Fingers must be kept out of the right hip's roller chain. Design the front half of its guard; a rear half meets it along the line through both shafts.

Take the hip axis and the hip plate's outer face as datum. The 44-tooth sprocket (pitch radius 44.5 mm) turns on the hip axis. The 11-tooth one (11.3 mm) is 22 mm ahead and 95 mm above, and moves 1.5 mm each way for tension. The chain's middle lies 11.75 mm off the plate, and its pins reach 3.9 mm to each side.

Outboard, a 54 mm hub turns on the hip axis, a nut 15 mm across corners turns on the motor shaft, and the leg swings past 21 mm off the plate. An 18 mm bush runs from the plate out to the leg, 60 mm straight ahead of the hip. It is fitted after the guard, and has to come out before it. Between plate and sprocket, screw heads circle within 25 mm of the axis, and two M6 switches stand 35 mm above it, 11 mm ahead and behind.

The plate has an M3 thread 50 mm ahead and 57 mm up, and a 3.4 mm hole 36 mm ahead and 18 mm down. One a year, indoors.

The guard should go on after the chain is closed and tensioned, so each half has to slide over it from the side. One piece a year in this shape suits sintered PA12, with 2 mm walls and no tool.

The rim follows both sprockets 6 mm outside the pitch line. The case lies 4 to 19.5 mm off the plate, which leaves 1.5 mm to the swinging leg. Holes of 59 and 20 mm leave 2.5 mm round hub and nut with the motor in mid-slot, too little for a finger.

Toward the plate the wall is open, 30 mm in radius at the hip, so that screw heads and switches pass. The plate, 4 mm away, closes that side. The bush 60 mm ahead would hit the rim, so the rim has a 12 mm high window there, and the bush itself closes it.

The upper foot stands outside the rim, where a hex key reaches it. The lower one is hidden behind the sprocket, so it takes a threaded insert and a screw from behind the plate.

The part in CadQuery (millimetres):

```python
"""Front chain case right.

The origin is on the floor in the robot's middle, z is up and the robot faces -y. The hip axis lies at y = 0, z = 435, and the hip plate's outer face at x = -74.
The case is drawn for the left hip, at +x, and then mirrored.
"""

import math
import cadquery as cq

SEAM = 0.4  # gap between the two halves of the case
CLEAR = {3: 3.4, 4: 4.5, 5: 5.5, 6: 6.6, 8: 8.4}
HIP_Z = 435
LINK_Y = -60  # the bush ahead of the hip, which carries a link of the leg
INSERT_D = 4
PLATE_T = 4
PITCH = 6.35
CHAIN_LINKS = 60
HIP_STAGE = (11, 44, 103)
HIP_PLATE_X = (70, 140)  # inboard faces of the two plates
HUB_D = 54
CASE_X, CASE_WALL, CASE_ROOM, CASE_GAP = (78, 93.5), 2, 6, 2.5  # the chain's case: its faces, wall, room outside the pitch line, and gap round what turns
CASE_MOUTH, CASE_FOOT_D, CASE_FOOT_H = 30, 9, 6  # the radius of its opening toward the plate, which closes it; its feet on the plate
CASE_WINDOW = 12  # the height of the window in its rim, which the link's bush closes
CASE_SCREWS = ((-50, 492), (-36, 417))  # y, z of the front half's outer lug and inner boss
BUSH_COLLAR = 18
WIPER_SHAFT = (10, 8.5, 8)


def polar(r, degrees, about=(0, 0)):
    return about[0] + r * math.cos(math.radians(degrees)), about[1] + r * math.sin(math.radians(degrees))


def pitch_radius(teeth):
    return PITCH / 2 / math.sin(math.pi / teeth)


def centre_distance(stage):
    """At which the chain's links just go round both sprockets."""
    small, large, _ = stage
    centres = 100
    for _ in range(30):
        lean = math.asin((pitch_radius(large) - pitch_radius(small)) / centres)
        centres = PITCH * (CHAIN_LINKS - (large + small) / 2 - (large - small) * lean / math.pi) / 2 / math.cos(lean)
    return centres


def motor_spot(stage, about=(0, 0)):
    return polar(centre_distance(stage), stage[2], about)


HIP_MOTOR = motor_spot(HIP_STAGE, (0, HIP_Z))


def round_both_sprockets(x, large, small):
    """An outline in y and z, at x, with these radii about the hip and about its motor."""
    lean = math.degrees(math.acos((large - small) / centre_distance(HIP_STAGE)))
    big = [polar(large, HIP_STAGE[2] + a, (0, HIP_Z)) for a in (lean, 180, -lean)]
    little = [polar(small, HIP_STAGE[2] + a, HIP_MOTOR) for a in (-lean, 0, lean)]
    return (
        cq.Workplane("YZ", origin=(x, 0, 0))
        .moveTo(*big[0])
        .threePointArc(big[1], big[2])
        .lineTo(*little[0])
        .threePointArc(little[1], little[2])
        .close()
    )


CASE_WAY = polar(1, HIP_STAGE[2] + 90)


def chain_case():
    """The front half of the case that shuts in a hip's chain and both its nips; it parts along the line through the two shafts."""
    (near, far), plate, (lug, boss), t = CASE_X, HIP_PLATE_X[0] + PLATE_T, CASE_SCREWS, CASE_WALL
    small, large = (pitch_radius(teeth) + CASE_ROOM for teeth in HIP_STAGE[:2])

    case = round_both_sprockets(near, large + t, small + t).extrude(far - near)
    feet = (
        cq.Workplane("YZ", origin=(plate, 0, 0))
        .pushPoints([(lug[0] - CASE_WAY[0] * CASE_FOOT_D / 2, lug[1] - CASE_WAY[1] * CASE_FOOT_D / 2)])
        .slot2D(2 * CASE_FOOT_D, CASE_FOOT_D, HIP_STAGE[2] + 90)
        .pushPoints([boss])
        .circle(CASE_FOOT_D / 2)
        .extrude(CASE_FOOT_H)
    )
    case = (
        case.union(feet)
        .cut(round_both_sprockets(near + t, large, small).extrude(far - near - 2 * t))
        .cut(round_both_sprockets(plate, CASE_MOUTH, small - t).extrude(far - plate - t))
    )

    holes = (
        cq.Workplane("YZ")
        .moveTo(0, HIP_Z).circle(HUB_D / 2 + CASE_GAP)
        .moveTo(*HIP_MOTOR).circle((WIPER_SHAFT[0] + 5) / 2 + CASE_GAP)
        .moveTo(LINK_Y, HIP_Z).circle((BUSH_COLLAR + 2) / 2)
        .moveTo(*lug).circle(CLEAR[3] / 2)
        .extrude(2 * far)
    )
    window = (
        cq.Workplane("XY")
        .box(far - near - 2 * t, t - large - LINK_Y, CASE_WINDOW, centered=(False, False, True))
        .translate((near + t, LINK_Y, HIP_Z))
    )
    boss_hole = cq.Workplane("YZ", origin=(plate, 0, 0)).moveTo(*boss).circle(INSERT_D / 2).extrude(CASE_FOOT_H)
    case = case.cut(holes).cut(window).cut(boss_hole)

    seam = cq.Plane(
        origin=(0, CASE_WAY[0] * SEAM / 2, HIP_Z + CASE_WAY[1] * SEAM / 2),
        xDir=(1, 0, 0),
        normal=(0, *CASE_WAY),
    )
    return case.intersect(cq.Workplane(seam).rect(400, 400).extrude(200))


result = chain_case().mirror("YZ")
```
